On a flute's foot joint, the low C key is worked through a bar that runs beside its hinge. This piece passes the bar's motion to the key's hinge tube and also carries the key's rest stop.

Datum: the hinge axis, and the line from it to the body tube's axis, 20.76 mm away.

- Hinge tube: 3.2 mm outside.
- Bar: 2.8 mm, centred 6.5 mm from the hinge. At rest it stands 37° off the datum line, and pressing swings it 11° further.
- Body tube: 9.9 mm outside radius, with a 4.8 × 0.8 mm rib along it, centred on the datum line.
- Stop: a cork disc, 3.5 mm across and 1 mm thick, that must meet bare tube at rest, on the bar's side.
- A post stands on the rib. Its face lies 2.3 mm from your centre plane, and its foot, 4.2 mm across, comes to 1.9 mm.

The bar brings up to 69 N·mm. 4,000 a year, to match a silver-plated flute. Our foundry pours brass only.

Two parallel bores and a foot at an odd angle would waste much bar stock, so this is an investment casting in CC754S brass. It is cast solid, then both bores are drilled from one side, which keeps their 6.5 mm spacing true.

The eye is 2.9 mm wide and bored 3.25 mm; the bar's boss is 4.6 mm across and bored 2.85 mm. Each has 0.05 mm for the braze. A web of 2.2 × 3.2 mm joins them. Even if all 69 N·mm bends it, the stress is 69 / (2.2 × 3.2² / 6) = 18 MPa.

Below the boss a leg tapers to a 3.8 mm pad for the cork. The pad faces the tube 35° round from the datum line. The rib's edge is at about 14° and the pad covers 11° each way, so the cork lands on bare tube.

The eye and the boss reach 1.45 mm from the centre plane, inside the 2.3 mm to the post's face. The pad reaches 1.9 mm, level with the post's foot, but stands 2.6 mm to the side of it, and pressing swings it further away.

The part in OpenSCAD (millimetres):

```openscad
// Bridge lug.
//
// The hinge axis is x, and the bar lies straight below it, toward -z.
// The datum line to the body tube's axis leans 37 degrees from -z toward -y.

$fn = 96;

BORE = 19;
WALL = 0.4;
TUBE_R = BORE / 2 + WALL;
SOLDER_GAP = 0.05;  // on the diameter
RIM_H = 12;
POST_ANGLE = 54;
PAD_PROUD = 0.45;
PAD_SEAT = 0.25;  // a tone hole's rim lies this deep in the key's shut felt pad
HINGE_Z = RIM_H + PAD_PROUD - PAD_SEAT;
HINGE_R = HINGE_Z / cos(POST_ANGLE);
HINGE_D = 3.2;
EYE_W = 2.9;
EYE_R = 2.1;
RIDGE_R = 2.9;
RIDGE_W = 0.3;
EYE_BORE = HINGE_D + SOLDER_GAP;
SWING = 11;  // a key's stroke
RAKE = 6;  // the levers stand this much above the open cups
POST_LEAN = POST_ANGLE - SWING - RAKE;  // from the bar's line to the datum line, at rest
BAR_D = 2.8;
BAR_DROP = 6.5;
BAR_BOSS_D = 4.6;
WEB_W = 3.2;
WEB_T = 2.2;
CORK_T = 1;
CORK_SEAT_D = 3.8;
HEEL_ANGLE = 35;
HEEL_H = 2.6;

bar = true;

// The body tube's axis in the lug's coordinates, with z turned along the datum line.
module tube_seen_from_lever() {
    rotate([-POST_LEAN, 0, 0])
        translate([0, 0, -HINGE_R])
            children();
}

module heel() {
    tube_seen_from_lever()
        rotate([-HEEL_ANGLE, 0, 0])
            translate([0, 0, TUBE_R + CORK_T])
                children();
}

module x_cylinder(d, h) {
    rotate([0, 90, 0])
        cylinder(d = d, h = h, center = true);
}

module eye() {
    rotate([0, 90, 0])
        rotate_extrude()
            polygon([
                [0, -EYE_W / 2],
                [EYE_R, -EYE_W / 2],
                [RIDGE_R, -RIDGE_W / 2],
                [RIDGE_R, RIDGE_W / 2],
                [EYE_R, EYE_W / 2],
                [0, EYE_W / 2],
            ]);
}

// An eye, and below it the boss that takes the bridge bar.
module bridge_end() {
    eye();
    translate([-WEB_T / 2, -WEB_W / 2, -BAR_DROP])
        cube([WEB_T, WEB_W, BAR_DROP]);
    translate([0, 0, -BAR_DROP])
        x_cylinder(d = BAR_BOSS_D, h = EYE_W);
}

module bridge_lug_casting() {
    heel_r = TUBE_R + CORK_T + HEEL_H / 2;
    heel_y = heel_r * sin(POST_LEAN + HEEL_ANGLE) - HINGE_R * sin(POST_LEAN);
    heel_z = heel_r * cos(POST_LEAN + HEEL_ANGLE) - HINGE_R * cos(POST_LEAN);

    bridge_end();
    // web
    rotate([90, 0, 90])
        linear_extrude(WEB_T, center = true)
            polygon([
                [-WEB_W / 2, -BAR_DROP],
                [heel_y - WEB_T / 2, heel_z],
                [heel_y + WEB_T / 2, heel_z],
                [WEB_W / 2, -BAR_DROP],
            ]);
    // cork seat
    heel()
        cylinder(d = CORK_SEAT_D, h = HEEL_H);
}

difference() {
    bridge_lug_casting();
    x_cylinder(d = EYE_BORE, h = 2 * EYE_W);
    if (bar)
        translate([0, 0, -BAR_DROP])
            x_cylinder(d = BAR_D + SOLDER_GAP, h = 2 * EYE_W);
}
```
